The back plate of a blower wheel is to be designed. It carries 36 blades, drives them from the hub and closes the wheel at the rear, so that air comes in only from the front.

Interfaces, from the shaft's axis:
- Hub: a 28 mm spigot, and a flange with four M5 threads on a 44 mm circle, at 45°.
- Blades: steel, evenly spaced, reaching from radius 86.6 to 104.3 mm. Each has a tab 5 × 0.91 mm, 1.52 mm long, centred at radius 90 mm. The tab's outer end is set back 25° from radial, against the rotation.

The wheel turns at 2800 rpm. The motor's peak torque is 4.2 N m, and each blade pulls outward on this plate with 44 N. The finished wheel is balanced. It runs in coarsely filtered air of up to 85% humidity. We make 600 wheels a year.

I make the plate a flat 210 mm disc of DC01, laser cut. It ends just outside the blades' 104.3 mm radius, so they are backed over their whole width.

The sheet is 1.52 mm thick, as long as the tabs. They end flush with the rear face and can be fused there without filler. The 36 slots measure 5.2 × 1.21 mm, which gives the tabs 0.2 and 0.3 mm of play. All blades can then be stood in place before welding. Low-carbon steel welds easily, and zinc plating follows on the welded wheel.

The centre hole is 28.1 mm on the hub's 28 mm spigot. The disc can sit no more than 0.05 mm off the hub's axis, which keeps the balancing small. Four 5.5 mm holes take the M5 screws. At peak torque each carries 4.2 / (4 × 0.022) = 48 N. Apart from these holes the disc is solid, so no air enters from behind.

The part in CadQuery (millimetres):

```python
"""Wheel disc."""

import cadquery as cq

THIN = 0.91
STIFF = 1.52
CLEAR = {3: 3.4, 4: 4.5, 5: 5.5, 6: 6.6, 8: 9}  # ISO 273 medium
WHEEL_D = 210
BLADES = 36
BLADE_SET = 25
TAB_R = 90
TAB_W = 5
HUB_D = 28
HUB_PCD = 44

blade_slot = (
    cq.Workplane("XY")
    .box(TAB_W + 0.2, THIN + 0.3, STIFF, centered=(True, True, False))
    .rotate((0, 0, 0), (0, 0, 1), -BLADE_SET)
    .val()
)

result = (
    cq.Workplane("XZ")
    .circle(WHEEL_D / 2)
    .circle((HUB_D + 0.1) / 2)
    .extrude(STIFF)
    .polarArray(HUB_PCD / 2, 45, 360, 4)
    .circle(CLEAR[5] / 2)
    .cutBlind(STIFF)
    .polarArray(TAB_R, 0, 360, BLADES)
    .eachpoint(lambda loc: blade_slot.moved(loc), useLocalCoordinates=True, combine="cut")
)
```
